A wall-hung 500 V DC box of 2 kg needs a rear shell, 20,000 a year, plus versions with other cable entries; outdoors it must meet IP65 from −25 to 40 °C. In mm from the lid seat's centre (x right, y up, z outward), ST4.8 bracket screws enter the back at (±67, ±92), M4 screws at (0, ±80) hold a plate against z −70.5, M12 connectors enter below at x −61, −37.3, −13.6 and 10.1, z −22 and −48, and M16 glands at (x, z) (34, −20), (34, −51), (59, −35.5). The lid turns on 3 mm pins at x −87.5, z −4.2 in 24 mm knuckles at y ±60.5, is hooked at x 83, z −8, y ±58.5 and padlocked (5 mm) at x 88, y 0; its 4 mm foam cord, on a 157 × 207 line, starts at z 0.9 and is to be squeezed 28 % by the latches and 35 % with the lid on its stops.

Other entries should not cost a new mould. The shell is therefore injection-moulded with a plain bottom wall, and the eight 12.3 mm and three 16.3 mm holes are milled afterwards. Flame-retardant, UV-stabilised PC suits live equipment outdoors and needs no earthing. Walls are 3 mm with 1° draft.

A 1.8 mm wide tongue rises to z 2.3. With the lid pressed home it sinks 2.3 − 0.9 = 1.4 mm into the 4 mm cord, which is 35 %. Eight pads, 0.4 mm high, stop the lid there, so a hard push cannot crush the cord further. Held by the latches alone, the lid stands 0.28 mm off the pads and the tongue sinks 1.12 mm, which is 28 %.

The flange turns back into a skirt that ends at z −8 and gives the hooks a free edge.

The bracket screws enter bosses with 4.2 mm holes, 10.5 mm deep. These end 1.5 mm short of the boss tops, so no screw opens a path for water. The two plate bosses take brass inserts in holes that are blind too.

CAD program (CadQuery, mm):

```python
"""Base."""

from math import cos, radians, sin, tan
import cadquery as cq

WIDTH, HEIGHT, CORNER = 170, 220, 10
BASE_DEPTH = 80
WALL, DRAFT, LOW_DRAFT = 3, 1, 0.6
SEAL = (157, 207, 5.5)  # centre line of tongue, groove and gasket
TONGUE_W, TONGUE_H = 1.8, 2.3
PAD_H = 0.4
SKIRT = 8
SKIRT_T = 2.2
TAB_X, TAB_R, TAB_T, PADLOCK = 87.5, 7.5, 3, 5.5
HINGES_Y, LATCHES_Y = (60.5, -60.5), (58.5, -58.5)
HINGE = (-87.5, -4.2)
KNUCKLE_L, LATCH_L, LUG, PLAY = 24, 26, 8, 0.2
HINGE_NOTCH, LEDGE = -81.5, 83
PIN_D = 3
PIN_WINDOWS = [(HINGE[0], s * (KNUCKLE_L / 2 + PLAY + LUG / 2)) for s in (1, -1)]
PAD, SIDE_PADS, END_PADS = (1.6, 8), [(x, y) for x in (-82.5, 82.5) for y in (-96, 0, 96)], [(0, -107.5), (0, 107.5)]
WALL_BOSS, WALL_BOSSES = (10.5, 9), [(x, y) for x in (-67, 67) for y in (-92, 92)]
STRINGS = range(4)
PLUS_AT = [(-61 + 23.7 * i, -22) for i in STRINGS]
MINUS_AT = [(x, -48) for x, _ in PLUS_AT]
GLANDS_AT = [(34, -20), (34, -51), (59, -35.5)]
PV_THREAD = 12
GLAND_THREAD = 16
HOLE_PLAY = 0.3
PLATE_T = 3
PLATE_Z = -67.5
PLATE_SCREWS = [(0, 80), (0, -80)]
INSERT = (5, 6)  # hole and length of an M4 heat-set insert


def level(z, x=0, y=0):
    """A horizontal workplane at height z."""
    return cq.Workplane("XY", origin=(x, y, z))


def rounded(w, h, r):
    return cq.Sketch().rect(w, h).vertices().fillet(r).reset()


def seal_line(out):
    """The outline that runs so far outside the middle of the seal."""
    return rounded(SEAL[0] + 2 * out, SEAL[1] + 2 * out, SEAL[2] + out)


def lock_tab():
    return (
        level(-PAD_H)
        .polyline([(WIDTH / 2 - 2, -13), (WIDTH / 2 - 0.2, -13), (TAB_X - 1, -8.6), (TAB_X + 1, -7.2), (TAB_X + 1, 7.2),
                   (TAB_X - 1, 8.6), (WIDTH / 2 - 0.2, 13), (WIDTH / 2 - 2, 13)])
        .close()
        .extrude(-TAB_T)
        .union(level(-PAD_H, TAB_X).circle(TAB_R).extrude(-TAB_T))
        .cut(level(-PAD_H, TAB_X + 0.5).circle(PADLOCK / 2).extrude(-TAB_T))
    )


def flange(inset=0, hinge_notches=False):
    """Outline of the flange, set back at the latches."""
    s = (
        rounded(WIDTH - 2 * inset, HEIGHT - 2 * inset, CORNER - inset)
        .push([(LEDGE - inset + 10, y) for y in LATCHES_Y])
        .rect(20, LATCH_L + 2 * (PLAY + inset), mode="s")
        .reset()
    )
    if hinge_notches:
        s = (
            s.push([(HINGE_NOTCH - 10, y) for y in HINGES_Y])
            .rect(20, KNUCKLE_L + 2 * PLAY, mode="s")
            .reset()
        )
    return s


def hinge_lugs():
    """A pair of round-nosed lugs that flare into the flange."""
    r, reach = -PAD_H - HINGE[1], KNUCKLE_L / 2 + PLAY + LUG
    root = SKIRT_T - WIDTH / 2
    lugs = (
        cq.Workplane("XZ")
        .center((HINGE[0] + root) / 2, -(SKIRT + PAD_H) / 2)
        .rect(root - HINGE[0], SKIRT - PAD_H)
        .extrude(reach + 6, both=True)
        .union(cq.Workplane("XZ").center(*HINGE).circle(r).extrude(reach + 6, both=True))
    )
    for s in (1, -1):
        lugs = lugs.cut(
            level(-SKIRT, -WIDTH / 2 - 9.7, s * (reach + 10))
            .placeSketch(rounded(20, 20, 6))
            .extrude(SKIRT, taper=DRAFT)
        )
    return (
        lugs
        .cut(level(-SKIRT, HINGE[0]).rect(30, KNUCKLE_L + 2 * PLAY + 0.3).extrude(SKIRT, taper=DRAFT))
        .cut(level(0).pushPoints(PIN_WINDOWS).rect(3.6, 3.2).extrude(HINGE[1] - 2, taper=DRAFT))
    )


def bottom_wall(x=0, z=0):
    """On the outer face of the drafted bottom wall, z pointing out of the box."""
    slope = radians(DRAFT)
    return cq.Workplane(
        cq.Plane(
            origin=(x, -SEAL[1] / 2 - (z + PAD_H) * tan(slope), z),
            xDir=(1, 0, 0),
            normal=(0, -cos(slope), -sin(slope)),
        )
    )


entries = True

floor, plate_back = WALL - BASE_DEPTH, PLATE_Z - PLATE_T

base = (
    level(-PAD_H)
    .placeSketch(flange(hinge_notches=True))
    .extrude(PAD_H - SKIRT, taper=DRAFT)
    # hollow behind the flange
    .cut(level(-SKIRT).placeSketch(flange(SKIRT_T)).extrude(SKIRT - PAD_H - TAB_T, taper=DRAFT))
    .union(level(-PAD_H).placeSketch(seal_line(0)).extrude(PAD_H - BASE_DEPTH, taper=DRAFT))
    .faces("<Z").edges().fillet(3.5)
    .union(level(-PAD_H).placeSketch(seal_line(TONGUE_W / 2)).extrude(PAD_H + TONGUE_H))
    .cut(level(-PAD_H).placeSketch(seal_line(-TONGUE_W / 2)).extrude(PAD_H + TONGUE_H))
    .cut(level(-PAD_H).placeSketch(seal_line(-WALL)).extrude(floor + PAD_H, taper=DRAFT))
    .edges(cq.selectors.BoxSelector((-WIDTH, -HEIGHT, floor - 0.1), (WIDTH, HEIGHT, floor + 0.1)))
    .fillet(1)
    # pads that stop the lid
    .union(level(-PAD_H).pushPoints(SIDE_PADS).rect(*PAD).extrude(PAD_H))
    .union(level(-PAD_H).pushPoints(END_PADS).rect(*PAD[::-1]).extrude(PAD_H))
    .union(lock_tab())
)

lugs = hinge_lugs()
for y in HINGES_Y:
    base = base.union(lugs.translate((0, y, 0)))

base = (
    base
    .cut(cq.Workplane("XZ").center(*HINGE).circle((PIN_D + PLAY) / 2).extrude(HEIGHT / 2, both=True))
    .union(level(floor).pushPoints(WALL_BOSSES).circle(WALL_BOSS[0] / 2).extrude(WALL_BOSS[1], taper=DRAFT))
    # blind, for the ST4.8 screws of the installer's wall brackets
    .cut(level(-BASE_DEPTH).pushPoints(WALL_BOSSES).circle(4.2 / 2).extrude(WALL + 7.5, taper=LOW_DRAFT))
    .union(level(floor).pushPoints(PLATE_SCREWS).circle(INSERT[0]).extrude(plate_back - floor, taper=DRAFT))
    .cut(level(plate_back).pushPoints(PLATE_SCREWS).circle(INSERT[0] / 2).extrude(floor - 0.5 - plate_back))
)

if entries:
    for places, thread in ((PLUS_AT + MINUS_AT, PV_THREAD), (GLANDS_AT, GLAND_THREAD)):
        for at in places:
            base = base.cut(bottom_wall(*at).circle((thread + HOLE_PLAY) / 2).extrude(WALL + 0.5, both=True))

result = base
```
